- Core of a robotic mower's driven wheel. It carries a soft tyre, which is moulded onto it, and a snap-on cover.
- Datum: the wheel's axis at the tyre's inner edge, z outward, in mm.
- Shaft: 12 across with two flats 10 apart, from z -2 to 23.5, with an M6 thread in its end.
- Tyre: 40 wide, 192 in diameter under its lugs, 210 over them. It must not creep round or off.
- Cover: a spigot 175.7 in diameter from z 23.5 outward, with a bead 176.7 across that ends at z 31.5. It must come off again with a screwdriver.
- Loads: 7 N m at the motor's peak, and 97 N if one wheel carries the whole mower.
- Mud, wet grass, sun, 0 to 50 °C.
- 40,000 a year.

The hardest-worked spot is the bore. At 7 N m the edges of the flats, 25.5 mm long, press with about 38 N/mm². Plain PP yields near 30, so the wheel is PP with 30 per cent glass, injection moulded.

A 3.5 mm web joins hub and rim. Ten ribs, 2.5 mm thick, and a ring stiffen it on the inner side, where the core forms them. The M6 screw, with a washer on the web's flat outer face, holds the wheel on the shaft.

Round the rim runs a ridge 1.2 mm high in the middle of its width. It keeps the tyre from sliding off sideways, and the mould parts along it. Against creep round the rim the tyre relies on its bond.

Five short catches inside the rim hold the cover's bead. Under each is a window in the web. The mould reaches through it to form the catch without a slide, and later a screwdriver reaches through it to push the cover off.

The model, in CadQuery:

```python
"""Drive wheel."""

import cadquery as cq

WALL = 3.5  # thickness of the web
DRAFT = 0.012  # 0.7 degrees
SHUT_OFF = 0.06  # 3.4 degrees, where the halves of a mould shut on each other
TREAD_W = 40
RIM_R = 91.5
WEB_Z, HUB_Z, SHAFT_D, SHAFT_FLATS = 20, -2, 12, 10
WHEEL_RIBS, RIB_Z, WHEEL_R = 10, 2, 1.3  # the ribs, their edge, and the radius in the corners of their pockets


def turned(profile, angle=360):
    """A profile of (r, z), revolved about the Z axis."""
    return cq.Workplane("XZ").polyline(profile).close().revolve(angle, (0, 0, 0), (0, 1, 0))


def spun(body, angle):
    """A body turned about the Z axis."""
    return body.rotate((0, 0, 0), (0, 0, 1), angle)


RIM_W_OUT = TREAD_W - 3  # the tread's lip covers the rim's outer edge
RIM_IN = RIM_R - WALL
BEAD_Z = RIM_W_OUT - 6


def rim_outside():
    return [(RIM_R - 0.3, 0), (RIM_R, WEB_Z - 1.5), (RIM_R + 1.2, WEB_Z - 1.2), (RIM_R + 1.2, WEB_Z + 1.2), (RIM_R, WEB_Z + 1.5), (RIM_R - 0.3, RIM_W_OUT)]


def window_edge(z):
    """Radius and height on the leaning inner edge of a catch's window."""
    return RIM_IN - 2.8 + SHUT_OFF * (z - WEB_Z), z


CATCH_WINDOW_W = 21
CATCH_WINDOW = [window_edge(WEB_Z - 2), (RIM_IN + 0.84, WEB_Z - 2), (RIM_IN + 0.52, BEAD_Z + 0.8), window_edge(BEAD_Z + 0.8)]


def catch_arc(profile, half, width=None):
    """A short arc of a profile, centred on +x; given a width at the web, its ends lean."""
    arc = spun(turned(profile, 2 * half), -half)
    if width:
        lean = [(s * (width / 2 - SHUT_OFF * (z - WEB_Z)), z) for s, z in ((1, 0), (1, RIM_W_OUT), (-1, RIM_W_OUT), (-1, 0))]
        arc = arc.intersect(cq.Workplane("YZ").polyline(lean).close().extrude(300))
    return arc


face = WEB_Z + WALL
catch = [(RIM_IN + 1, BEAD_Z + 1), (RIM_IN - 0.1, BEAD_Z + 1), (RIM_IN - 0.1, BEAD_Z + 2.6), (RIM_IN + 0.6, BEAD_Z + 5.4), (RIM_IN + 1, BEAD_Z + 5.4)]

# rim, web and hub
wheel = turned([*rim_outside(), (RIM_IN + 0.55, RIM_W_OUT), (RIM_IN + 0.4, face), (0, face), (0, HUB_Z), (9.2, HUB_Z), (9.5, WEB_Z), (RIM_IN + 0.85, WEB_Z), (RIM_IN + 1.2, 0)])
wheel = wheel.edges(cq.selectors.NearestToPointSelector((0, 0, face))).fillet(WHEEL_R)

# ribs
wheel = wheel.union(turned([(44, WEB_Z), (44.2, RIB_Z), (46.2, RIB_Z), (46.4, WEB_Z)]))
rib_x0, rib_x1, rib_w = 8, RIM_IN + 1.6, 2.5
rib_h = WEB_Z + 1 - RIB_Z
narrowing = 2 * DRAFT * rib_h
rib = (
    cq.Workplane("XY", origin=((rib_x0 + rib_x1) / 2, 0, WEB_Z + 1))
    .rect(rib_x1 - rib_x0, rib_w)
    .workplane(offset=-rib_h)
    .rect(rib_x1 - rib_x0 - narrowing, rib_w - narrowing)
    .loft(ruled=True)
)
for k in range(WHEEL_RIBS):
    wheel = wheel.union(spun(rib, 360 * k / WHEEL_RIBS))

# the pockets' floors and upright corners: every edge that ends at the web's underside
wheel = wheel.edges().filter(lambda e: abs(max(v.Z for v in e.Vertices()) - WEB_Z) < 0.01).fillet(WHEEL_R)

# five catches between the ribs
hook = catch_arc(catch, 6)
window = catch_arc(CATCH_WINDOW, 10, CATCH_WINDOW_W)
for k in range(5):
    wheel = wheel.union(spun(hook, 18 + 72 * k))  # hold the cover's bead, each over a window in the web
for k in range(5):
    wheel = wheel.cut(spun(window, 18 + 72 * k))

# shaft hole with two flats, and its lead-in
play = 0.05
shaft = (
    cq.Workplane("XY", origin=(0, 0, HUB_Z))
    .circle(SHAFT_D / 2 + play)
    .extrude(face - HUB_Z)
    .intersect(
        cq.Workplane("XY", origin=(0, 0, HUB_Z))
        .rect(2 * SHAFT_D, SHAFT_FLATS + 2 * play)
        .extrude(face - HUB_Z)
    )
)
lead_r = (SHAFT_D + 1.1) / 2
lead_in = turned([(0, HUB_Z), (lead_r, HUB_Z), (lead_r - 0.5, HUB_Z + 0.5), (0, HUB_Z + 0.5)]).intersect(
    cq.Workplane("XY", origin=(0, 0, HUB_Z)).rect(16, 11).extrude(-HUB_Z)
)
wheel = wheel.cut(shaft).cut(lead_in)

result = wheel
```
